- Carries one swinging wheel leg, and the rear end of the actuator that swings it, on the flat wall of a field robot.
- Datum: plate centre on the wall; x across, y up.
- Wall: six M8 threads at x = 0 and ±82, y = ±38; two cable openings at x = ±62, y = 0, each for a 10 mm cable way in a rubber grommet that fits a 14 hole.
- Leg pivot: two horizontal lugs, 6 thick, 47.7 apart, centred on x = 0. Each has a tab 36 wide and 4 deep at its root.
- Actuator: two such lugs 40 apart at x = 69, tabs 12 wide.
- Worst wheel knock: 780 N m tipping the plate about x.
- Mud and rain. The leg must unbolt as a unit.
- 120 a year.

The lugs must stand square and at the right gap, or the pivot binds. Slots in the plate locate their tabs, with 0.3 mm of play. On a tab 4 mm deep, that play still lets a lug lean by up to 3 mm at the pivot bolt, 40 mm out, so a spacer as long as the gap, 47.7 or 40 mm, is bolted between each pair until its welds are cold. The plate is 6 mm and the tabs 4 mm deep, which leaves 2 mm behind them for a weld that does not stand proud of the wall side.

It is S355, laser-cut with all holes and slots in one pass, and coated after welding. The outline, 184 × 94 mm, leaves 9 mm from the bolt centres to the upper and lower edges.

The knock presses one pivot lug to the wall, 27 mm from the plate's middle, and pulls on the bolt row at the other, 38 mm from the middle: 780 / 0.065 = 12 kN. The plate is too thin to share this with the outer bolts, 82 mm away, so the middle one takes nearly all of it. An M8 of class 8.8 has a proof load of 21 kN and holds; a weaker class must not be used. The narrowest place is the 3.5 mm of plate between a pivot slot and the middle bolt's hole. The weld fills that slot.

CAD program (FreeCAD, mm):

```python
"""Root plate."""

import FreeCAD as App
import Part
from FreeCAD import Vector

CLEAR = {3: 3.4, 4: 4.5, 5: 5.5, 6: 6.6, 8: 9, 12: 12.5}
PLATE = 6
BOLT_PITCH, BOLT_RISE, GLAND_X = 82, 38, 62
ROOT_BOLTS = [(x * BOLT_PITCH, y * BOLT_RISE) for x in (-1, 0, 1) for y in (-1, 1)]
GLANDS = [(-GLAND_X, 0), (GLAND_X, 0)]
PLATE_GROMMET = 14
ROOT_W, ROOT_H = 184, 94
ARM_W = 40
BOSS_L = 44
FORK_PLAY = 0.3  # a sleeve is so much shorter than its welded fork, whose faces are masked; the bolt draws the lugs in
PIVOT_GAP = BOSS_L + 3.4 + FORK_PLAY  # two bush flanges and play
PIVOT_TAB = 36
EYE_TAB = 12
SLOT_PLAY = 0.3
ANCHOR_SIDE = 69


def round_holes(plate, points, d):
    """Cuts round holes from the plate in hand."""
    return plate.cut([Part.makeCylinder(d / 2, PLATE, Vector(x, y, 0)) for x, y in points])


def make_lift_plate():
    plate = Part.makeBox(ROOT_W, ROOT_H, PLATE, Vector(-ROOT_W / 2, -ROOT_H / 2, 0))
    plate = plate.makeFillet(2, [e for e in plate.Edges if e.BoundBox.ZLength > PLATE / 2])
    plate = round_holes(plate, ROOT_BOLTS, CLEAR[8])
    return round_holes(plate, GLANDS, PLATE_GROMMET)


slots = []
for x, gap, tab in ((0, PIVOT_GAP, PIVOT_TAB), (ANCHOR_SIDE, ARM_W, EYE_TAB)):
    length, width = tab + SLOT_PLAY, PLATE + SLOT_PLAY
    for y in (-(gap + PLATE) / 2, (gap + PLATE) / 2):
        slots.append(Part.makeBox(length, width, PLATE, Vector(x - length / 2, y - width / 2, 0)))

result = make_lift_plate().cut(slots)
Part.show(result)
```
